Two pairs of button cells lie end to end in a toy's battery holder, with a plastic divider between them. Both pairs have their plus cans toward the divider. Design the contact that joins these two cans to one wire.

Measured from the bay's floor, the divider is 9.3 mm high. It is 1.2 mm thick at the foot and 1.0 mm at the top. The cells are 11.6 mm across, with their axis 5.9 mm above the floor, and their cans stand 1.56 mm apart. Springs at the far ends press them inward with 1.4 to 2.3 N.

Beside the divider's foot, and 0.03 mm clear of it, a slot 2.4 mm long and 1 mm wide passes through the floor, which is 1.1 mm thick. The wire is soldered on the far side. The contact goes in from above, must stay when cells are changed, and carries 0.5 A at most, into a short. We build 300,000 toys a year.

The gap between the cans leaves 0.18 mm on each side of the divider at its foot, and 0.28 mm at its top. That suggests one strip of 0.2 mm brass, folded over the divider like a saddle. At the foot it is 0.02 mm thicker than that room, which the cells' springs take up. The springs are at the far ends, so this piece can lie flat and needs no spring travel of its own.

The strip is 5 mm wide and bent at an inside radius of 0.25 mm. Its legs stand 1.16 mm apart inside, so they grip the 1.2 mm foot lightly, and their outer faces are 1.56 mm apart, as the cans are. The fold clears the divider's top by 0.1 mm, and the free leg ends 0.3 mm above the floor.

One leg runs on as a tail 2 mm wide and 3.6 mm long. As drawn, its inner face lies 0.05 mm behind the slot's near edge, so the tail is eased outward by that much as it goes in, and stays there; the slot's width leaves room for this, and the can on that side moves out by 0.05 mm against its spring. Its barbs measure 2.8 mm across and bite 0.2 mm into each end of the slot. A 0.9 mm eye takes the wire. Stamping and folding from strip suits the volume, and nickel plating keeps the contact faces clean.

CAD program (CadQuery, mm):

```python
"""Middle contact. A saddle over the divider, flat against the cans of both pairs, with its tail through the floor.

The part's x runs up from the bay's floor, and its z across the divider, from the can on the tail's side to the other.
CELL_X, BAY_FLOOR and DIVIDER_TOP count from the toy's middle, which lies 2.1 under that floor.
"""

import cadquery as cq

CELL_D = 11.6
CELL_X = 8
DIVIDER_T = 1.2
BAY_FLOOR, DIVIDER_TOP = CELL_X - CELL_D / 2 - 0.1, CELL_X + 3.4
CONTACT_T = 0.2
BARB = 0.2
TAIL_W = 2
TAIL_L = 3.6
TAIL_SLOT = 2.4
SADDLE_W, SADDLE_R, SADDLE_GRIP = 5, 0.25, 0.04

SADDLE_LEG = DIVIDER_TOP - BAY_FLOOR - SADDLE_R + 0.1
SADDLE_BACK = DIVIDER_T - SADDLE_GRIP - 2 * SADDLE_R
OUTER_R = SADDLE_R + CONTACT_T


def barbed_tail():
    """One edge of the middle contact's tail, which bites into its slot."""
    return [(-TAIL_L, TAIL_W / 2), (-1.7, TAIL_W / 2), (-0.7, TAIL_SLOT / 2 + BARB), (-0.4, TAIL_SLOT / 2 + BARB), (-0.4, TAIL_W / 2), (0, TAIL_W / 2)]


saddle = (
    cq.Workplane("XZ")
    .hLine(SADDLE_LEG)
    .tangentArcPoint((OUTER_R, OUTER_R))
    .vLine(SADDLE_BACK)
    .tangentArcPoint((-OUTER_R, OUTER_R))
    .hLine(0.3 - SADDLE_LEG)
    .vLine(-CONTACT_T)
    .hLine(SADDLE_LEG - 0.3)
    .tangentArcPoint((SADDLE_R, -SADDLE_R))
    .vLine(-SADDLE_BACK)
    .tangentArcPoint((-SADDLE_R, -SADDLE_R))
    .hLine(-SADDLE_LEG)
    .close()
    .extrude(SADDLE_W / 2, both=True)
)

tail = (
    cq.Workplane("XY")
    .polyline([(x, -y) for x, y in barbed_tail()] + barbed_tail()[::-1])
    .close()
    .moveTo(1 - TAIL_L, 0)
    .circle(0.45)
    .extrude(CONTACT_T)
)

result = saddle.union(tail)
```
